Flat-packed and put together by its buyer, a bathroom wall cabinet needs a rear panel that keeps it square. Datum: middle of the width, upper face of the cabinet's bottom.

- Side faces are 344 apart, bottom and top 573 apart. All four have rebates 3 deep that reach 7 beyond these faces; the panel must end flush with the rear edges.
- It is nailed to the rebates and to a shelf at height 175.
- Four wall screws, already set, pass through it: 120 either side of the middle, heights 230.9 and 551.9, shank 4.2, flange 14. The cabinet goes over them 21.9 too high and is then lowered.
- Rails in front of the panel take the weight; the panel must not. The rails leave the shank 3.8 of sideways play, which the panel must not reduce.
- Steam from the room.
- 20,000 a year.

Only squareness is asked, so a 3 mm MDF sheet is enough, and it fills the rebates flush. It measures 356 x 585 mm, 1 mm short of the rebate at every edge, so a carcass slightly out of size still takes it.

The screws need keyholes. A 24 mm eye lets the flange through. An 8 mm slot, ending 1 mm above the seated shank, keeps the full 3.8 mm of play beside it only if the panel is nailed centrally; hard against one side, the panel takes 1 mm of that, which it must not. If it also lies at the bottom of its play, the slots' round ends meet the shanks about 0.3 mm before the rails do, and the panel takes weight. So the slots are 10 mm wide and end 2 mm above the seated shanks. Of their 10 - 4.2 = 5.8 mm of play, the panel can take 1 mm at either side, and the full 3.8 mm stays. Low and to one side, the round ends still clear the seated shanks by about 0.8 mm, so the rails take the weight, wherever in its play the panel is nailed.

It is sawn from sheet, its keyholes are routed, and it is painted to seal it. There are no nail holes: thin nails go straight through 3 mm board, and the buyer needs only a hammer.

The part in FreeCAD (millimetres):

```python
"""Back. Lies between the hanging rails and the wall, so that the wall screws clamp solid board.

The origin is the middle of its rear face, 286.5 above the upper face of the cabinet's bottom; x points to the wall, z up.
"""

import math

import FreeCAD as App
import Part
from FreeCAD import Vector

HEIGHT = 600
CASE_W = 368
T, TOP_T = 12, 15
THIN = 3  # thickness of the back
INNER_W = CASE_W - 2 * T
SIDE_H = HEIGHT - TOP_T - T
NICHE_H = 169
PLAY = 1  # of the back at each edge, and of the lower hanging rail
REBATE_W = 7
BACK_W, BACK_H = INNER_W + 2 * (REBATE_W - PLAY), SIDE_H + 2 * (REBATE_W - PLAY)
HANGER_H = 70
HANGER_Z = (SIDE_H - HANGER_H / 2, NICHE_H + T + PLAY + HANGER_H / 2)
WALL_Y = 120
KEY_EYE, KEY_SLOT, KEY_DROP, KEY_Z = 24, 10, 20, -8  # the eye lies just under the middle of a rail; the slot is 2 * PLAY wider than the rails'
RAIL_KEYS = [(y, KEY_Z) for y in (WALL_Y, -WALL_Y)]
BACK_KEYS = [(y, rail + z + PLAY - SIDE_H / 2) for rail in HANGER_Z for y, z in RAIL_KEYS]  # higher, so that the rails take the weight


def keyhole(y, z):
    """Keyhole through the back, with the middle of its eye at y, z."""
    r = KEY_SLOT / 2
    neck = z + math.sqrt((KEY_EYE / 2) ** 2 - r**2)
    top = z + KEY_DROP
    a, b = Vector(0, y + r, neck), Vector(0, y - r, neck)
    c, d = Vector(0, y - r, top), Vector(0, y + r, top)
    outline = Part.Wire([
        Part.Arc(a, Vector(0, y, z - KEY_EYE / 2), b).toShape(),
        Part.LineSegment(b, c).toShape(),
        Part.Arc(c, Vector(0, y, top + r), d).toShape(),
        Part.LineSegment(d, a).toShape(),
    ])
    return Part.Face(outline).extrude(Vector(-THIN, 0, 0))


back = Part.makeBox(THIN, BACK_W, BACK_H, Vector(-THIN, -BACK_W / 2, -BACK_H / 2))
back = back.cut([keyhole(y, z) for y, z in BACK_KEYS])

result = back
Part.show(result)
```
